Two million flasks a year each need one screw cap that seals liquid in, comes off within two turns, and can be left loosened for gas exchange without falling off. With the mouth's plane as datum, the rigid polystyrene neck has a right-hand 32 mm two-start thread of 3 mm pitch from 2.5 to 12 mm down, a flat rim from 27.7 to 30 mm across, and a conical bore that narrows from 27.7 to 26.6 mm at 4 mm depth; the flask's body begins 23 mm down, and caps of stacked flasks lie 46.6 mm apart, axis to axis. Gloved hands may tighten it to 1.9 N·m, it touches the sample, and it is wiped with 70% ethanol.

HDPE yields enough to seal against rigid polystyrene, resists ethanol and needs no liner. The cap is injection moulded over a core that unscrews, while eight notches in the skirt's edge keep it from turning.

A hollow plug with a 0.9 mm wall does the sealing. At 3.5 mm depth it is 27.04 mm across, 0.3 mm larger than the cone there, and its end tapers to find the bore. Backing off 1.07 mm frees it, which takes about 65° at 6 mm a turn; a quarter turn opens a 0.06 mm gap while the thread still holds.

A bead 0.4 mm wide at its tip lands on the neck's rim as second seal and stop. Even with low friction (0.1), 1.9 N·m presses it down with about 480 N, or 13 MPa, well below HDPE's yield.

Outside, 80 fine ribs give grip. The cap is 35.7 mm across and reaches 19 mm down, clear of the body and of the next cap. The gate's pip sits in a recess, flush with the top.

The model, in build123d:

```python
"""Cap. The neck's mouth lies at z = 0, and the cap opens toward -z."""

from math import radians, tan
from build123d import *

MOULD_TILT = 3.5  # the flask's body, with the neck, lies so far nose down in its mould
DRAFT = 0.5  # the neck's bore
EDGE_DRAFT = 5  # notches in the skirt's edge
ROOT_R = 0.4
NECK_TILT = 11
NECK_D = 30
SEAT_D = 26.6
SEAT_DEPTH = 4
THREAD_D = 32
THREAD_END = 12
CAP_D, CAP_H, CAP_TOP, CAP_EDGE_R, CAP_DRAFT = 34.6, 21.5, 2.5, 2.5, 0.6
RECESS_D, RECESS_DEPTH = 24, 0.6
PIP_D, GATE_D = 2.6, 1.2
GRIP_RIBS, GRIP_R, GRIP_PROUD, GRIP_START = 80, 0.65, 0.25, 3
BAND_H, BAND_PROUD = 2, 0.3  # plain ring at the skirt's edge
SKIRT_D = 32.8  # inside the skirt's edge, clear of the thread
NOTCHES, NOTCH_W, NOTCH_H, NOTCH_DEPTH = 8, 3, 1, 0.5  # in that edge; they hold the cap while its core unscrews
PLUG_H, PLUG_WALL, PLUG_SEAL = 4.5, 0.9, 3.5  # full size as far as PLUG_SEAL, the rest leads in
PLUG_SQUEEZE, PLUG_LEAD = 0.3, 0.35  # squeeze on the diameter, lead-in a side
BEAD_H, BEAD_TIP, BEAD_W = 0.5, 0.4, 0.8  # second seal, on the neck's rim, and the cap's stop
CORE_ANGLE = NECK_TILT - MOULD_TILT  # the bore's core slides square to the mould, so far off the neck's axis


def lean(length, angle):
    return length * tan(radians(angle))


def seat_radius(depth):
    return SEAT_D / 2 + lean(SEAT_DEPTH - depth, CORE_ANGLE + DRAFT)


edge_z, floor_z, grip_z = CAP_TOP - CAP_H, CAP_TOP - RECESS_DEPTH, CAP_TOP - GRIP_START
band_z = edge_z + BAND_H
side_r = CAP_D / 2 + lean(CAP_H - BAND_H, CAP_DRAFT)
bead_r = (seat_radius(0) + NECK_D / 2) / 2
seal_r = seat_radius(PLUG_SEAL) + PLUG_SQUEEZE / 2
plug_in = seal_r - PLUG_WALL
with BuildPart() as rib:
    with BuildSketch(Plane.XZ) as half:
        Polygon((0, grip_z), (0, band_z), (GRIP_R + lean(grip_z - band_z, CAP_DRAFT), band_z), (GRIP_R, grip_z), align=None)
        fillet(half.vertices().group_by(Axis.Y)[-1].sort_by(Axis.X)[-1], ROOT_R)
    revolve(axis=Axis.Z)
with BuildPart() as cap:
    with BuildSketch(Plane.XZ) as section:
        Polygon((0, BEAD_H), (plug_in - lean(PLUG_H, CAP_DRAFT), BEAD_H), (plug_in, -PLUG_H),  # plug
                (seal_r - PLUG_LEAD, -PLUG_H), (seal_r, -PLUG_SEAL), (seal_r + lean(PLUG_SEAL + BEAD_H, CAP_DRAFT), BEAD_H),
                (bead_r - BEAD_W / 2, BEAD_H), (bead_r - BEAD_TIP / 2, 0), (bead_r + BEAD_TIP / 2, 0), (bead_r + BEAD_W / 2, BEAD_H),  # bead
                (THREAD_D / 2, BEAD_H), (THREAD_D / 2, -THREAD_END),  # thread
                (SKIRT_D / 2 - lean(-edge_z - THREAD_END, CAP_DRAFT), -THREAD_END - ROOT_R), (SKIRT_D / 2, edge_z),
                (side_r + BAND_PROUD + lean(BAND_H, CAP_DRAFT), edge_z), (side_r + BAND_PROUD, band_z),  # band
                (side_r, band_z), (CAP_D / 2, CAP_TOP),
                (RECESS_D / 2, CAP_TOP), (RECESS_D / 2 - RECESS_DEPTH / 2, floor_z),  # recess and pip
                (PIP_D / 2, floor_z), (GATE_D / 2, CAP_TOP), (0, CAP_TOP), align=None)
        fillet(section.vertices().group_by(Axis.Y)[-1].sort_by(Axis.X)[-1], CAP_EDGE_R)
        ceiling = section.vertices().filter_by_position(Axis.Y, BEAD_H, BEAD_H).sort_by(Axis.X)
        fillet([ceiling[1], ceiling[2], ceiling[-1]], ROOT_R)
    revolve(axis=Axis.Z)
    with PolarLocations(CAP_D / 2 + lean(GRIP_START, CAP_DRAFT) + GRIP_PROUD - GRIP_R, GRIP_RIBS):
        add(rib.part)
    with BuildSketch(Plane.XY.offset(edge_z)), PolarLocations(SKIRT_D / 2, NOTCHES):
        Rectangle(2 * NOTCH_DEPTH, NOTCH_W)
    extrude(amount=NOTCH_H, taper=EDGE_DRAFT, mode=Mode.SUBTRACT)

result = cap.part
```
